For a trigger gun we need the block that holds the shut-off valve; 20,000 a year. Measure back from the trigger's rear face and down from the barrel's axis. The barrel tube, 12 mm, enters from the front on the axis. The feed tube, 12 mm, comes up from below at 40 mm back. Both are brazed in.

The valve pin lies 34 mm down. It is 3.96 mm thick, and carries a small O-ring working from 12 to 16 mm back. Its cone, 3.96 to 7.4 mm, closes forward on a seat at 29 mm; a 7.5 mm spring behind it ends at 47 mm, on an M12 x 1.5 plug 10 mm long. The trigger turns about a point 7 mm ahead and 16 mm down, by 8 degrees. Water reaches 200 bar at 11 L/min, and may close the valve with 450 N at most. Room inside the shells: 35 mm thick, 62 mm back.

Two brazed tubes, drilled passages and 200 bar suit a hot brass forging, CW617N. The shape is an L, 22 mm thick, that leaves out the corner no passage needs.

The seat is a 5 mm hole: 19.6 mm² x 20 MPa = 393 N, under the limit. Behind it a 10.5 mm chamber takes spring and feed water, and the plug closes it. Beside the plug's thread 5 mm of wall remain: 20 x 6 / 5 = 24 MPa.

In front the pin runs in a 4 mm reamed guide. The guide's inner end is countersunk, because the pin and its O-ring enter from behind. From the space ahead of the seat a 4.5 mm riser leads up to the barrel; it is drilled from the top and plugged.

Both tube sockets are 12.1 mm wide and 10 mm deep, which leaves a thin gap for the braze. The front face lies 7 mm behind the trigger, since at the block's lower edge the pulled trigger comes back by 5.4 mm.

The part in FreeCAD (millimetres):

```python
"""Gun valve body. x runs back, with the trigger's rear face at x = 88; y runs up from the barrel's axis."""

import math

import FreeCAD as App
import Part
from FreeCAD import Vector

X, Y, Z = Vector(1, 0, 0), Vector(0, 1, 0), Vector(0, 0, 1)
SEAT_HOLE = 5


def plugged(depth, d=7):
    """The steps of a gallery that a DIN 906 M8x1 plug closes."""
    return (8, 9.5, 1), (7, 11.5), (d, depth)


PIPE_D = 12
BRAZE_GAP = 0.1
GUN_VALVE_FRONT, GUN_VALVE_REAR, GUN_VALVE_TOP, GUN_VALVE_LOW, GUN_VALVE_HALF = 95, 145, 18, -55, 11
POPPET_Y = -34
GUIDE_END = 108
RISER_X = 112
POPPET_SEAT = 117
FEED_X = 128
GUN_VALVE_OUTLINE = [
    (GUN_VALVE_FRONT, GUN_VALVE_TOP),
    (GUN_VALVE_FRONT, GUN_VALVE_LOW),
    (GUN_VALVE_REAR, GUN_VALVE_LOW),
    (GUN_VALVE_REAR, -22),
    (122, -22),
    (122, GUN_VALVE_TOP),
]
GUN_VALVE_BORES = [
    (Vector(GUN_VALVE_REAR, POPPET_Y, 0), -X, [(12, 12.5, 1.5), (10.5, GUN_VALVE_REAR - POPPET_SEAT), (SEAT_HOLE, GUN_VALVE_REAR - GUIDE_END, "H7")]),
    (Vector(GUN_VALVE_FRONT, POPPET_Y, 0), X, [(4, GUIDE_END - GUN_VALVE_FRONT + 1, "H7")]),
    (Vector(GUN_VALVE_FRONT, 0, 0), X, [(PIPE_D + BRAZE_GAP, 10), (6, 19)]),
    (Vector(RISER_X, GUN_VALVE_TOP, 0), -Y, plugged(GUN_VALVE_TOP - POPPET_Y, 4.5)),
    (Vector(FEED_X, GUN_VALVE_LOW, 0), Y, [(PIPE_D + BRAZE_GAP, 10), (6, POPPET_Y - GUN_VALVE_LOW)]),
]
GUIDE_LEAD = Part.makeCone(4.8 / 2, 4 / 2, 0.4, Vector(GUIDE_END, POPPET_Y, 0), -X)  # countersunk for the poppet's ring


def rounded_outline(z, inset, radius=6):
    """The outline at height z, moved into the metal by inset; its square corners keep their centres."""
    points = [Vector(x, y, z) for x, y in GUN_VALVE_OUTLINE]
    corners = []
    for i, point in enumerate(points):
        back = (points[i - 1] - point).normalize()
        ahead = (points[(i + 1) % len(points)] - point).normalize()
        centre = point + (back + ahead) * radius
        outer = ahead.cross(back).z > 0
        r = radius - inset if outer else radius + inset
        corners.append((
            centre - ahead * r,
            centre - (back + ahead) * (r / math.sqrt(2)),
            centre - back * r,
        ))
    edges = []
    for i, (start, middle, end) in enumerate(corners):
        edges.append(Part.LineSegment(corners[i - 1][2], start).toShape())
        edges.append(Part.Arc(start, middle, end).toShape())
    return Part.Wire(edges)


def gun_valve_forging():
    inset = GUN_VALVE_HALF * math.tan(math.radians(3))
    half = Part.makeLoft([rounded_outline(0, 0), rounded_outline(GUN_VALVE_HALF, inset)], True, True)
    rim = [edge for edge in half.Edges if edge.BoundBox.ZMin > GUN_VALVE_HALF - 0.01]
    half = half.makeFillet(3, rim)
    return half.fuse(half.mirror(Vector(0, 0, 0), Z)).removeSplitter()


valve = gun_valve_forging()
for mouth, way, steps in GUN_VALVE_BORES:
    for d, depth, *_ in steps:
        room = Part.makeCylinder(d / 2, depth, mouth, way)
        valve = valve.cut(room)
valve = valve.cut(GUIDE_LEAD)

result = valve.removeSplitter()
Part.show(result)
```
